A cart's wheel hub needs a fixed sleeve to turn in, on the outboard side of the wheel's gearbox.

Datum: the gearbox's outboard flange face, z = 0, positive outboard.

- Gearbox: flange 150 mm; recess 100 mm across and 3.5 deep; six M6 screws on a 136 mm circle from inboard, reaching z 10. The joint must keep water out.
- Hub: 35 mm journal with a shoulder at z 42 and a circlip at z 6, for two bearings 35 × 62 × 14 with spacers. It enters from outboard; its disc begins at z 53.
- Shaft seal 40 × 52 × 7 outboard of the bearings.
- The tyre's middle is at z 34. Load: 1.1 kN of weight, 4.5 kN in a kerb strike, and 0.77 kN sideways at the ground, 201 mm below the axis.

800 a year, in mud.

The sleeve is a body of revolution with six holes, so it is turned from 6061-T6, which is ample here. A kerb strike at the tyre's middle, 34 mm out from the flange face, bends the sleeve with 4500 × 0.034 = 153 N m at that face; even the neck, whose wall is 9 mm, would bear all of it at only about 5 MPa.

The side load is the hard case: 770 × 0.201 = 155 N m on bearings 22 mm apart, or 7 kN each, and about 8 on the outer one with the wheel's weight. The hub leaves no room to space them wider.

Both bearings go in from the gearbox side, through one 62 mm bore, against a shoulder at z 42. An internal circlip in a 65 mm groove holds them. Beyond the shoulder a 52 mm bore takes the seal, and a thin lip with a 44 mm opening shields it. The sleeve ends at z 51.5, 1.5 mm short of the hub's disc.

A 3 mm pilot centres the 12 mm flange in the recess. A face groove 1.5 mm deep holds a 2 mm O-ring inside the screw circle. The six M6 threads get 10 mm of engagement.

The part in build123d (millimetres):

```python
"""Hub carrier. Z points outboard; the gearbox's flange face, the brief's z = 0, is at z = 32 here."""

import math
from build123d import *

FACE_Z = 27
REDUCER_FLANGE = 150
REDUCER_PCD = 136
CARRIER_Z, CARRIER_T, CARRIER_PILOT, CARRIER_END, CARRIER_GROOVE = FACE_Z + 5, 12, 3, 83.5, (65, 2.15)
HUB_BEARING = (35, 62, 14)
HUB_BEARING_Z = (38, 60)


def level(z):
    return Plane.XY.offset(z)


def polar(diameter, count, start=0):
    return [(diameter / 2 * math.cos(a), diameter / 2 * math.sin(a)) for a in (math.radians(start + 360 * k / count) for k in range(count))]


def outline(plane, corners):
    """A polygon of (u, v) or (u, v, corner radius)."""
    if sum(a[0] * b[1] - a[1] * b[0] for a, b in zip(corners, corners[1:] + corners[:1])) < 0:
        corners = corners[::-1]
    with BuildSketch() as sketch:
        Polygon(*[c[:2] for c in corners], align=None)
        for c in corners:
            if len(c) > 2 and c[2]:
                fillet(sketch.vertices().sort_by_distance((c[0], c[1], 0))[0], c[2])
    return plane * sketch.sketch


def discs(plane, diameter, places=((0, 0),)):
    with BuildSketch() as sketch:
        with Locations(*places):
            Circle(diameter / 2)
    return plane * sketch.sketch


def turned(steps):
    """The half section of a round piece from (diameter, z) or (diameter, z, chamfer)."""
    points, corners = [Vector(s[0] / 2, s[1]) for s in steps], []
    for k, (point, step) in enumerate(zip(points, steps)):
        if len(step) > 2:
            corners += [point + (other - point).normalized() * step[2] for other in (points[k - 1], points[(k + 1) % len(points)])]
        else:
            corners.append(point)
    return outline(Plane.XZ, [(c.X, c.Y) for c in corners])


def ring(bore, outside, low, high, edge=0):
    edge = (edge,) if edge else ()
    return turned([(bore, low, *(edge if bore else ())), (outside, low, *edge), (outside, high, *edge), (bore, high, *(edge if bore else ()))])


def pierce(sketch, reach=20):
    extrude(sketch, reach, both=True, mode=Mode.SUBTRACT)


O_RING_DEPTH, O_RING_WIDTH = 1.5, 2.65  # a 2 mm cord is squeezed by a quarter
FACE_RING_D = 110
REDUCER_SCREWS = polar(REDUCER_PCD, 6)


def turned_hub_carrier():
    bearing, shoulder, clip = HUB_BEARING[1], HUB_BEARING_Z[1] + HUB_BEARING[2], HUB_BEARING_Z[0]
    pilot, back, (groove, width) = CARRIER_Z - CARRIER_PILOT, CARRIER_Z + CARRIER_T, CARRIER_GROOVE
    with BuildPart() as part:
        revolve(turned([(bearing, pilot, 0.5), (99.95, pilot, 0.5), (99.95, CARRIER_Z), (REDUCER_FLANGE, CARRIER_Z, 0.5), (REDUCER_FLANGE, back, 1), (100, back), (80, back + 10), (80, CARRIER_END, 2),
                        (44, CARRIER_END), (44, 82), (52, 82), (52, shoulder, 0.5), (bearing, shoulder), (bearing, clip), (groove, clip), (groove, clip - width), (bearing, clip - width)]), Axis.Z)
    return part.part


with BuildPart() as part:
    add(turned_hub_carrier())
    revolve(ring(FACE_RING_D, FACE_RING_D + 2 * O_RING_WIDTH, CARRIER_Z, CARRIER_Z + O_RING_DEPTH), Axis.Z, mode=Mode.SUBTRACT)
    pierce(discs(level(CARRIER_Z), 6, REDUCER_SCREWS))

result = part.part
```
